At the foot of each belt drive in a small robot, a 6 mm toothed belt turns back upward. This part guides it there.

Datum: the axle's line and the belt's mid-plane.

- Bearings: two of type 695 (5 x 13 x 4 mm), with a spacer 8 mm across and 2 mm long between their inner rings.
- The belt must stay within 0.5 mm of its plane.
- Tension is 12 N in each run, so 24 N on the axle. Belt speed is up to 150 mm/s.
- Room: a slot 25 mm wide in the base plate, and a rail's face 7 mm from the belt's plane.
- Dry room with plastic crumbs.
- 300 a year.

The load is small and the speed about 160 rpm, so a plastic roller on ball bearings is enough. I turn it from acetal bar. Barrel and both bearing seats are cut in one chucking, the far seat with a back-boring tool, so that the belt runs true.

The barrel is smooth, 17.5 mm across, which leaves 2.25 mm of wall over the 13 mm bearings. Flanges 1.5 mm thick stand 7 mm apart and give the 6 mm belt its 0.5 mm each way. At 21 mm across they clear the base plate's slot by 2 mm a side.

Total width is 10 mm: two bearings of 4 and the spacer of 2. That ends 2 mm short of the rail.

The seats are 0.06 mm under the bearings' size for a press fit, with 0.3 mm lead-ins. A rib between them has an 8.6 mm bore, which holds the 8 mm spacer near the centre while the axle is pushed through.

The part in CadQuery (millimetres):

```python
"""Idler."""

import cadquery as cq

IDLER_W = 10
IDLER_D = 17.5
IDLER_FLANGE_D = 21
IDLER_FLANGE = 1.5
IDLER_SPACER = (8, 5.2, 2)
IDLER_BORE = 8.6  # the rib between the bearings centres the spacer for the axle
B695 = (5, 13, 4)
BEARING_PRESS = 0.06
LEAD_IN = 0.3


def twin_bearing_bore(bearing, width, gap, rib_bore):
    """The (radius, z) corners of two bearing seats with a rib between, from +z to -z."""
    seat = (bearing[1] - BEARING_PRESS) / 2
    half = [(seat + LEAD_IN, width / 2), (seat, width / 2 - LEAD_IN), (seat, gap / 2), (rib_bore / 2, gap / 2)]
    return half + [(r, -z) for r, z in reversed(half)]


flange = [(IDLER_D / 2, IDLER_W / 2 - IDLER_FLANGE), (IDLER_FLANGE_D / 2, IDLER_W / 2 - IDLER_FLANGE), (IDLER_FLANGE_D / 2, IDLER_W / 2)]
idler = (
    cq.Workplane("XZ")
    .polyline([(r, -z) for r, z in reversed(flange)] + flange + twin_bearing_bore(B695, IDLER_W, IDLER_SPACER[2], IDLER_BORE))
    .close()
    .revolve(360, (0, 0, 0), (0, 1, 0))
)

result = idler
```
